At a robot's wrist a gear unit stands upright on a floor plate and turns the gripper below. Design that plate. Datum: the gear's axis and its mounting face, which is the top of your plate.

The gear has a 100 mm pilot and four M8 threads, 18 mm deep, on a 130 mm circle at 45°. Its output flange ends 35 mm below the mounting face and must stand clear of the plate, so the tool can be bolted on. Two upright side plates, 20 mm thick, stand 130 mm apart and carry the whole wrist; yours fits between them and sets them square. A nose plate closes the front 70 mm ahead of the axis. Behind, the forearm's round end, 60 mm in radius, turns about a pivot 135 mm back and 75 mm up.

The gripper and its load weigh 100 kg, and the gear turns them with up to 380 N m. Yearly need: 60.

The side plates are located by this part, so its edges matter as much as its face. It is milled from S235 plate: 130 mm wide, 168 mm long and 25 mm thick.

The thickness is a balance. The edges need depth for M8 threads and 8 mm dowels, yet the gear's output must come through; at 25 mm it stands 10 mm proud. Each long edge has five M8 threads and two blind dowel holes, 92 mm apart, which fix the side plates in height and angle.

The gear sits in a 100 mm bore with a lead-in. Its four screws come from below, with counterbores that keep their heads out of the turning tool's way. At peak torque each sees 380 / (4 × 0.065) = 1.5 kN sideways, little for an M8.

The plate reaches forward to the nose plate. Its tail ends 98 mm behind the axis, 24 mm clear of the forearm's round end.

The model, in build123d:

```python
"""Wrist floor. The gear's axis is z; z = 0 is the underside, and the gear's mounting face, the brief's datum, lies at z = 25."""

import math
from build123d import *

TUBE_WIDTH = 130
SMALL_DOWEL = (8, 8)
WRIST_OFFSET = 135
WRIST_NOSE = 205
WRIST_FLOOR_T = 25
GEAR_PILOT = 100
GEAR_PCD = 130
FLOOR_SCREWS, FLOOR_TAIL = [WRIST_OFFSET + s for s in (-88, -60, -32, 32, 60)], 98
FLOOR_DOWELS = (-46, 46)
METRIC = {3: (0.5, 3.4, 5.5, 2.5, 6.5), 4: (0.7, 4.5, 7, 3, 8), 5: (0.8, 5.5, 8.5, 4, 9.5), 6: (1, 6.6, 10, 5, 11), 8: (1.25, 9, 13, 6, 14),
          10: (1.5, 11, 16, 8, 17.5), 12: (1.75, 13.5, 18, 10, 20), 16: (2, 17.5, 24, 14, 26), 20: (2.5, 22, 30, 17, 33)}
X, Y, Z = Vector(1, 0, 0), Vector(0, 1, 0), Vector(0, 0, 1)
LOW, HIGH = (Align.CENTER, Align.CENTER, Align.MIN), (Align.CENTER, Align.CENTER, Align.MAX)
CUT = Mode.SUBTRACT


def polar(r, angle):
    return r * math.cos(math.radians(angle)), r * math.sin(math.radians(angle))


def circle(pcd, count, start=0):
    return [polar(pcd / 2, start + 360 * k / count) for k in range(count)]


def face(origin, out=Z, x=None):
    """A place whose z points out of the work."""
    out = Vector(out)
    return Plane(origin, x_dir=x or (Y if abs(out.X) > 0.9 else X), z_dir=out).location


def under(z):
    return face((0, 0, z), -Z)


def disc(d, z0, z1, at=(0, 0), mode=Mode.ADD):
    with Locations((*at, min(z0, z1))):
        Cylinder(d / 2, abs(z1 - z0), align=LOW, mode=mode)


def slab(x0, x1, y0, y1, z0, z1, mode=Mode.ADD):
    with Locations(((x0 + x1) / 2, (y0 + y1) / 2, (z0 + z1) / 2)):
        Box(abs(x1 - x0), abs(y1 - y0), abs(z1 - z0), mode=mode)


def drill(at, points, d, depth):
    with Locations(*[at * Pos(*p) for p in points]):
        Cylinder(d / 2, depth, align=HIGH, mode=CUT)


def clear(at, points, m, depth):
    drill(at, points, METRIC[m][1], depth)


def sink(at, points, m, depth, head=None):
    """Clearance holes, counterbored for cap screws."""
    clear(at, points, m, depth)
    drill(at, points, METRIC[m][4], head or m + 1)


def tap(at, points, m, depth):
    """Blind tapped holes, drilled three pitches deeper."""
    pitch = METRIC[m][0]
    drill(at, points, m, depth)
    drill(at, points, round(m - pitch + 0.01, 1), depth + 3 * pitch)


def dowel_holes(at, points, dowel):
    """Blind holes, reamed H7."""
    d, depth = dowel
    drill(at, points, d, depth + 3)


def seat(d, z0, z1, at=(0, 0), lead=1):
    """A fitted bore with a lead-in at its top."""
    disc(d, z0, z1, at, CUT)
    with Locations((*at, z1)):
        Cone(d / 2, d / 2 + lead, lead, align=HIGH, mode=CUT)


with BuildPart() as part:
    slab(-FLOOR_TAIL, WRIST_NOSE - WRIST_OFFSET, -TUBE_WIDTH / 2, TUBE_WIDTH / 2, 0, WRIST_FLOOR_T)
    seat(GEAR_PILOT, 0, WRIST_FLOOR_T)
    sink(under(0), circle(GEAR_PCD, 4, 45), 8, WRIST_FLOOR_T)
    for side in (-1, 1):
        edge = face((0, side * TUBE_WIDTH / 2, WRIST_FLOOR_T / 2), side * Y)
        tap(edge, [(x - WRIST_OFFSET, 0) for x in FLOOR_SCREWS], 8, 12)
        dowel_holes(edge, [(s, 0) for s in FLOOR_DOWELS], SMALL_DOWEL)

result = part.part
```
